A robot arm turns on a hollow gearbox, and its cables rise through the middle. This part keeps them apart from the gearbox's grease. Heights count from the top of the bore in the aluminium base.
- Base bore: 100 mm, from 0 down to -32. The part stands still in it, and the base may warm by 40 K.
- Gearbox carrier, fixed to the base: recess of 110 mm from 1 to 16.5, then a 102 mm bore up to 96. Grease must not pass between carrier and part.
- Input shaft, turning round the part: 104 mm bore, from 96 to 198.
- Rotary lip seal 100 x 120 x 12 at 208 to 220, turning with the arm at 100 degrees a second.
- Two cable bundles, 35 and 26 mm across, pass through and twist half a turn each way.
- It must not creep up or down.
- 40 a year.

The seal decides the material: its lip needs a smooth, round steel track, so I turn the part from thick 42CrMo4 tube, 253 mm long, and grind the track without feed, because the fine spiral that turning leaves would carry grease under the lip. At 100 degrees a second the lip slides at only 0.09 m/s, and I leave the track unhardened.

The bore is 88 mm. The bundles need 61 mm side by side, and a 6 mm wall remains.

The foot is 0.1 mm larger than the base's bore over 26 mm. Aluminium outgrows steel by about 0.04 mm at 40 K, so the press fit holds when warm. A collar of 109.9 mm, 16 mm high, stops the pressing at the right depth, and the carrier's recess then traps it with 0.5 mm of play.

A groove in the collar takes a 3 mm O-ring, squeezed by 18 % against the recess, which closes the grease's way down. The upper end has an outer chamfer for the seal's lip, 3 mm deep and 6 mm long, with its edges rounded to 1 mm. A plain 1 mm chamfer would leave the end 98 mm across, where the lip of a 100 mm seal needs 94.5 mm or less, and the lip could fold as the seal comes down over it. This one leaves 94 mm across and a slope of 27°, where a lip wants 15 to 30° and could still catch on 45°. The tube stands 7 mm out of the seal, so that the chamfer and its rounding end 0.8 mm above it.

CAD program (build123d, mm):

```python
"""Base cable tube. Heights count from the robot's foot; the top of the base's bore, the brief's zero, lies at 190."""

import math
from collections import namedtuple
from build123d import *

Ring = namedtuple("Ring", "bore outside width")
POINT = 0.3  # a drill's cone, in diameters
LEAD = 0.8  # a chamfer's size where no other is given; this tube's are 1, but for the seal's lead-in
TUBE_LEAD, TUBE_LEAD_ROUND = (3, 6), 1  # depth and length of the lead-in for the seal's lip, and the radius on its edges
PLAY = 0.045
TIGHT = 0.02
GROOVE_DEPTH = 2.4
GROOVE_WIDTH = 4
TUBE_SEAL = Ring(100, 120, 12)
Reducer = namedtuple("Reducer", "rim rim_from rim_to carrier face back circle")
R1 = Reducer(257, 204, 284, 190, 196, 318, 243)
PILOT_LENGTH = 5
CABLE_TUBE_BORE, CABLE_TUBE_FOOT, CABLE_TUBE_TOP, CABLE_TUBE_COLLAR = 88, 164, 417, (55, R1.face - PILOT_LENGTH - 1, 206)  # collar: radius, from, to


def shape(points, plane=Plane.XY):
    with BuildSketch(plane) as sketch:
        Polygon(*points, align=None)
    return sketch.sketch


def turn(profile, frame=Plane.XY, mode=Mode.ADD):
    """Revolves (radius, height) about the frame's z axis."""
    revolve(shape(profile, Plane(frame.origin, frame.x_dir, -frame.y_dir)), Axis(frame.origin, frame.z_dir), mode=mode)


def disc(r, low, high, bore=0):
    return [(bore, low), (r, low), (r, high), (bore, high)]


def broken(profile, corners, size=LEAD):
    """The profile with those corners chamfered."""
    points = []
    for k, p in enumerate(profile):
        if k in corners:
            points += [tuple(a + (b - a) * size / math.dist(p, q) for a, b in zip(p, q)) for q in (profile[k - 1], profile[(k + 1) % len(profile)])]
        else:
            points.append(p)
    return points


def groove(r, middle):
    return disc(r + 1, middle - GROOVE_WIDTH / 2, middle + GROOVE_WIDTH / 2, r - GROOVE_DEPTH)


def drill(holes):
    """Cuts the holes, each with its drill's point."""
    cutters = []
    for hole in holes:
        r, wide, reach = hole.d / 2, hole.d / 2, 0
        if hole.thread:
            wide, reach = hole.thread[0] / 2, hole.thread[2]
        if hole.ream:
            wide, reach = hole.ream / 2, hole.depth - 0.5
        mouth = [(hole.sink / 2, 0), (wide, hole.sink / 2 - wide)] if hole.sink else [(wide, 0)]
        steps = [(wide, reach), (r, reach)] if reach else []
        profile = [(0, 0), *mouth, *steps, (r, hole.depth), (0, hole.depth + POINT * hole.d)]
        cutters.append(Plane(hole.at, z_dir=hole.along) * Solid.revolve(shape(profile, Plane.XZ).face(), 360, Axis.Z))
    add(cutters, mode=Mode.SUBTRACT)


def sink(holes):
    """Cuts flat-bottomed counterbores."""
    add([Solid.make_cylinder(hole.d / 2, hole.depth, Plane(hole.at, z_dir=hole.along)) for hole in holes], mode=Mode.SUBTRACT)


def cable_tube(bore, r, tight, low, high, collar_r, collar_from, collar_to, lead):
    """Pressed in up to its collar, which the reducer then traps; a lip seal runs near its upper end."""
    return broken([(bore / 2, low), (r + tight, low), (r + tight, collar_from), (collar_r, collar_from), (collar_r, collar_to), (r, collar_to), (r, high - lead[1]), (r - lead[0], high), (bore / 2, high)],
                  [0, 1, 4, 8], 1)


CABLE_TUBE_1_GROOVE = (CABLE_TUBE_COLLAR[0] - PLAY, sum(CABLE_TUBE_COLLAR[1:]) / 2 + 1)
CABLE_TUBE_1 = cable_tube(CABLE_TUBE_BORE, TUBE_SEAL.bore / 2, 2.5 * TIGHT, CABLE_TUBE_FOOT, CABLE_TUBE_TOP, CABLE_TUBE_1_GROOVE[0], *CABLE_TUBE_COLLAR[1:], TUBE_LEAD)
profile = CABLE_TUBE_1
ring = CABLE_TUBE_1_GROOVE
holes = ()
counterbores = ()

with BuildPart() as piece:
    turn(profile)
    upper_end = piece.edges().filter_by(GeomType.CIRCLE).sort_by(Axis.Z)[-4:]
    fillet(upper_end.sort_by(SortBy.LENGTH)[-2:], TUBE_LEAD_ROUND)  # both edges of the seal's lead-in
    if ring:
        turn(groove(*ring), mode=Mode.SUBTRACT)
    if counterbores:
        sink(counterbores)
    if holes:
        drill(holes)

result = piece.part
```
